Panels close the tail end of each bay in a drone's battery cage and keep the cage from leaning sideways. A bay is 70 mm high between decks and 91.8 mm wide between walls. From the bay's centre line, the deck below has slots 16.3 mm long at 28 mm to either side, and the deck above has one in the middle; they are 1.5 to 1.8 mm wide, in decks 1.2 to 2.5 mm thick. Bays are stacked, so the tabs of the next storey's panel may stand 1.3 mm through a 1.2 mm deck at the places this panel doesn't use. A 3 g side shock loads one panel with 60 N along its upper edge. We make 120 a year, and air should pass through.

The panel works as a brace, so I cut a 74 x 50 mm window and leave a diagonal cross in it. One diagonal in tension takes 60 N / cos 34° = 72 N. At 8 x 1.2 mm that is under 8 MPa, so 1.2 mm 6061 sheet is ample, and it fits the narrowest slots. The openings let air through.

There are no screws. Two tabs below and one above, 16 mm wide and 2.5 mm long, drop into the decks, and the next deck traps the panel. Where the other storey's tabs come through, the edge has notches 18 mm wide and 1.8 mm deep, which clears their 1.3 mm by half a millimetre.

The panel is 91 mm wide, 0.4 mm short of the wall on each side, so it goes in without filing. One outline serves both storeys. It is cut by laser and tumbled to take off the sharp edges.

The part in OpenSCAD (millimetres):

```openscad
// Cage end.

$fn = 96;

PANEL_T = 1.2;
BAY_HEIGHT = 70;
END_WIDTH = 91;
CELL = [74, 50];
BRACE = 8;
TAB = 16;
TAB_LENGTH = 2.5;
END_TABS = [[-28, 28], [0]];  // bottom edge, top edge

// Four openings round a diagonal cross.
module braced_window(length, width) {
    offset(r = 1.5) offset(delta = -1.5)
        difference() {
            square([length, width], center = true);
            for (side = [-1, 1])
                rotate(side * atan2(width, length))
                    square([length + width, BRACE], center = true);
        }
}

// A rectangle across the panel's edge at each tab; flip = -1 swaps the edges.
module edge_row(size, flip = 1) {
    for (i = [0, 1], x = END_TABS[i])
        translate([x, flip * (2 * i - 1) * BAY_HEIGHT / 2])
            square(size, center = true);
}

linear_extrude(height = PANEL_T)
    difference() {
        union() {
            square([END_WIDTH, BAY_HEIGHT], center = true);
            edge_row([TAB, 2 * TAB_LENGTH]);
        }
        edge_row([TAB + 2, 2 * (TAB_LENGTH - PANEL_T + 0.5)], flip = -1);  // clears the other tier's tab
        braced_window(CELL[0], CELL[1]);
    }
```
